Four soft supports let the two heated plates of a hair straightener sink and tilt under the hair, and push them back afterwards. Each stands on a boss 8.6 mm across and is held, without glue, in a round socket that measures 5.8 mm at its mouth and narrows slightly with depth; from the boss's top, the plate's carrier lies 4.8 mm away at rest and 3.8 mm when fully pressed, where a hard stop takes over the load. The support passes through a hole that is 9.6 mm across at the tightest place, must already push lightly at rest so that nothing rattles, and sits behind a plate held at 185 °C for up to half an hour; the yearly need is 1.2 million.

Silicone, at 40 Shore A, bears the heat and returns after long squeezing, and compression moulding suits so small a piece with a hollow.

The pad is 5.3 mm high from its seat, so it is squeezed by 0.5 mm at rest and by 1.5 mm at full travel. A solid plug would have to bulge for all of that. This one is a hollow cone with a wall of about 1 mm, which can fold a little as well. Its force is still to be tested.

A 6 mm spigot, 1.5 mm long, is about 0.2 mm larger than the socket and grips by that squeeze. It is a tube too, so it gives way when pushed in. Above it a flange 1 mm thick and 8.6 mm across covers the boss and sets the height. The mould parts there. Where the cone passes through the 9.6 mm hole it is about 6 mm across, which leaves it room to bulge.

The part in CadQuery (millimetres):

```python
"""Float pad."""

import cadquery as cq

CARRIER_TOP = -7.6
CARRIER_T = 1.2
CARRIER_BACK = CARRIER_TOP - CARRIER_T
PAD_SEAT = -13.6
PAD_D = 8.6
PAD_TOP = 5
PAD_SPIGOT = 6
PAD_WALL = 0.7
PAD_SQUEEZE = 0.5


high, spigot = CARRIER_BACK - PAD_SEAT + PAD_SQUEEZE, PAD_SPIGOT / 2
pad = (
    cq.Workplane("XZ")
    .polyline([(0, high), (PAD_TOP / 2, high), (spigot + 0.4, 1), (PAD_D / 2, 1), (PAD_D / 2, 0), (spigot, 0), (spigot, -1.5),
               (spigot - PAD_WALL, -1.5), (spigot - PAD_WALL, 1), (PAD_TOP / 2 - PAD_WALL, high - 1), (0, high - 1)])
    .close()
    .revolve(360, (0, 0, 0), (0, 1, 0))
)

result = pad
```
